A thin plastic lid, 1 mm thick, closes an aircraft's equipment bay. It needs a firm edge along each side to rest on the hull.

- Datum: the top of the hull's sill, which is flat and climbs 9° toward the rear; x runs aft and is measured level.
- The sill is 22 mm wide and follows the hull's side. The lid's inner face stands almost above its outer edge, about 137 mm from the centreline at x 186, 167 at x 380 and 180 at x 806.
- Beneath the part, just inside the sill, hangs an 8 mm wide locating lip with 0.4 mm play.
- A latch block 26 mm wide covers the sill's outer 20 mm at x 458. The lid must be able to move 28 mm aft past it.
- A magnet 10 mm across and 3 mm thick sits over the sill's middle at x 784.
- Hoops stand on it at x 480 and 800.
- Upward load: 80 N a side.
- 200 a year, half for each side.

Width follows from the seat: 22 mm of sill, 0.4 mm of play and 8 mm for the lip make about 31 mm. I cut the strip from 3 mm birch plywood, which bonds well to the lid and is just as thick as the magnet, so the magnet ends flush in its 10.2 mm hole.

The long curve follows the lid's side from x 186 to 806. A laser cuts it without tooling, and because the piece is flat, the same one turned over serves the other side.

At the latch I cut a notch 66 mm long. The block's 26 mm, 28 mm ahead of it for the lid's movement, and 3 mm behind would make only 57 mm. But the notch is placed by the latch's screw, about 35 mm above the sloping sill, so at the rail a 57 mm notch sits too far aft: only about 21 mm is free ahead of the block, and 8 mm behind, and the lid lacks 7 mm of its movement. So the notch's front end lies 9 mm further forward, which leaves about 30 mm ahead of the block; the 2 mm to spare allow for the notch's rounded corner. The notch leaves a strip about 9 mm wide, which the bonded lip backs up from below.

Elsewhere the rail has more wood than it needs, so 23 holes of 11 mm lighten it. They stop short of the notch and the magnet, and about 9 mm stays between neighbours.

The model, in build123d:

```python
"""Cover rail."""

import math
from bisect import bisect
from functools import cache
from build123d import *

BOND = 0.15  # epoxy bond line
PLY_THIN = 3
PLY = 4
POD_WALL, COVER_WALL = 1.2, 1
WING_Z = 450  # chord plane, and the pod's parting behind the cover
CHINE_ANGLE = 9
SEAM_X = 820
COVER_RAIL_X, COVER_LIP, LIP_PLAY = (186, 806), 8, 0.4  # a rail along each edge lies on the sill, and its lip drops inside it
RAIL_HOLES_X = (*range(210, 400, 20), *range(510, 770, 20))  # they lighten it
MAGNET_X, MAGNET = 784, (10, 3)  # a pair at each rear corner holds the rail down on the sill
BELLY_Z = 268
CROWN_LEAN = 0.25
POD = [  # x, half width at WING_Z, lean of the side, bilge radius, belly, crown, fullness of the crown
    (-20, 43, 14, 5, 309, 326, 2.2),
    (-10, 65, 14, 14, 302, 356, 2.2),
    (20, 94, 14, 30, 288, 406, 2.3),
    (80, 127, 14, 42, 275, 468, 2.4),
    (160, 157, 14, 45, 269, 520, 2.4),
    (260, 178, 14, 45, BELLY_Z, 553, 2.4),
    (380, 188, 15, 45, BELLY_Z, 568, 2.4),
    (520, 192, 17, 45, BELLY_Z, 565, 2.4),
    (670, 189, 20, 45, BELLY_Z, 548, 2.4),
    (820, 182, 21, 45, BELLY_Z, 526, 2.3),
    (1000, 175, 21, 45, BELLY_Z, 522, 2.0),
    (1200, 165, 20, 45, BELLY_Z, 518, 2.0),
    (1290, 144, 16, 52, BELLY_Z, 515, 2.1),
    (1380, 114, 9, 68, 288, 511, 2.2),
    (1455, 99, 4, 85, 312, 507, 2.3),
    (1500, 92, 3, 85, 324, 504, 2.3),
]
LATCH_X = 458
LATCH_ANGLE = 7.5
LATCH_DROP = 13
KEEPER_W, KEEPER_WAY = 26, 37  # the latch block's width, and the notch's reach ahead of it at the screw's height; at the rail it is 7 less: 30 for the lid's 28
SILL_W = 22
CHINE = Plane((SEAM_X, 0, WING_Z), (math.cos(math.radians(CHINE_ANGLE)), 0, math.sin(math.radians(CHINE_ANGLE))),
              (-math.sin(math.radians(CHINE_ANGLE)), 0, math.cos(math.radians(CHINE_ANGLE))))
X = Vector(1, 0, 0)
Z = Vector(0, 0, 1)
CUT = Mode.SUBTRACT


def tan(degrees):
    return math.tan(math.radians(degrees))


def steps(a, b, count):
    return [a + (b - a) * k / count for k in range(count + 1)]


def pierce(d, *places):
    with Locations(*places):
        Circle(d / 2, mode=CUT)


def window(xs, ys, radius=0):
    with Locations((sum(xs) / 2, sum(ys) / 2)):
        size = abs(xs[1] - xs[0]), abs(ys[1] - ys[0])
        RectangleRounded(*size, radius, mode=CUT) if radius else Rectangle(*size, mode=CUT)


def closed(*edges):
    return Wire([*edges, Edge.make_line(edges[-1] @ 1, edges[0] @ 0)])


def spline(points):
    return Edge.make_spline(points, parameters=[float(k) for k in range(len(points))])


def table(rows, x):
    """The row at x, on curves that pass through the given rows and never overshoot them."""
    k = min(max(bisect([r[0] for r in rows], x) - 1, 0), len(rows) - 2)
    rate = lambda i, c: (rows[i + 1][c] - rows[i][c]) / (rows[i + 1][0] - rows[i][0])

    def slope(i, c):
        p, q = rate(max(i - 1, 0), c), rate(min(i, len(rows) - 2), c)
        return 2 * p * q / (p + q) if p * q > 0 else 0
    h = rows[k + 1][0] - rows[k][0]
    t = (x - rows[k][0]) / h
    return [(1 + 2 * t) * (1 - t) ** 2 * rows[k][c] + t * t * (3 - 2 * t) * rows[k + 1][c]
            + h * t * (1 - t) * ((1 - t) * slope(k, c) - t * slope(k + 1, c)) for c in range(1, len(rows[0]))]


def sunk(surface, s, t, depth, axis):
    """The point that lies depth beneath surface(s, t), in the section at s."""
    inward = axis.cross(surface(s, t + 1e-4) - surface(s, t - 1e-4)).normalized()
    growth = (surface(s + 0.5, t) - surface(s - 0.5, t)).dot(inward)
    return surface(s, t) + inward * depth * math.hypot(1, growth)


def chine_z(x):
    return WING_Z + (x - SEAM_X) * tan(CHINE_ANGLE)


def side_y(x, z):
    half, lean = table(POD, x)[:2]
    return half - (WING_Z - z) * tan(lean)


def side_at(x, z, hand=1):
    """A point on the hull's side, and the way out there."""
    out = Vector(side_y(x - 0.5, z) - side_y(x + 0.5, z), hand, -tan(table(POD, x)[1]))
    return Vector(x, hand * side_y(x, z), z), out.normalized()


def inner_y(x, z, depth):
    return side_y(x, z) - depth / side_at(x, z)[1].Y


def crown_point(x, angle, forward):
    """The pod's upper skin: angle runs from the right chine (0) over the top to the left (pi)."""
    mid = chine_z(x) if forward else WING_Z
    top, power = table(POD, x)[4:]
    c, s = math.cos(angle), math.sin(angle)
    reach = (abs(c) ** power + abs(s) ** power) ** (-1 / power)
    return Vector(x, (side_y(x, mid) - CROWN_LEAN * (top - mid) * reach * s) * reach * c, mid + (top - mid) * reach * s)


def crown_at(x, angle, forward=False):
    """A point on the upper skin, and the way out there."""
    p = lambda dx, da: crown_point(x + dx, math.radians(angle + da), forward)
    return p(0, 0), (p(0, 0.1) - p(0, -0.1)).cross(p(0.5, 0) - p(-0.5, 0)).normalized()


def latch_at(hand):
    """The place of a latch's screw on the cover: z outward, y up its side."""
    point, out = crown_at(LATCH_X, 90 - hand * (90 - LATCH_ANGLE), True)
    return Location(Plane(point, Z.cross(out), out)) * Pos(0, LATCH_DROP, 0)


FIT = POD_WALL + BOND


def along_chine(x):
    return (x - SEAM_X) / CHINE.x_dir.X


def sill_edge(x, inset=0):
    """A point of the sill in the chine's plane, inset from its edge on the hull."""
    p = CHINE.from_local_coords((along_chine(x), 0, -PLY))
    return Vector(along_chine(x), inner_y(p.X, p.Z, FIT) - inset)


def cover_side(x, height):
    """The cover's inside at that height above the chine, in the chine's plane."""
    angle = 0
    for _ in range(6):
        p = CHINE.to_local_coords(sunk(lambda s, t: crown_point(s, t, True), x, angle, COVER_WALL + BOND, X))
        angle += (height - p.Z) / 200
    return Vector(p.X, p.Y)


def strip_face(outer, inner):
    return Face(closed(spline(outer), Edge.make_line(outer[-1], inner[-1]), spline(inner[::-1])))


def magnet_at():
    return sill_edge(MAGNET_X, SILL_W / 2)


def lip_edge(inset):
    return [sill_edge(x, SILL_W + LIP_PLAY + inset) for x in steps(*COVER_RAIL_X, 12)]


@cache
def make_cover_rail():
    """The right-hand rail, bonded along the cover's edge. z = 0 is the sill's top; x = 0 lies at the brief's x 820, and x runs along the slope."""
    latch = CHINE.to_local_coords(latch_at(1).position).X
    with BuildPart() as rail:
        with BuildSketch():
            add(strip_face([cover_side(x, PLY_THIN) for x in steps(*COVER_RAIL_X, 12)], lip_edge(COVER_LIP)))
            window((latch - KEEPER_W / 2 - KEEPER_WAY, latch + KEEPER_W / 2 + 3), (sill_edge(LATCH_X, SILL_W - 1).Y, 300), 4)
            pierce(MAGNET[0] + 0.2, magnet_at())
            pierce(11, *(sill_edge(x, SILL_W / 2 + 1) for x in RAIL_HOLES_X))
        extrude(amount=PLY_THIN)
    return rail.part


result = make_cover_rail()
```
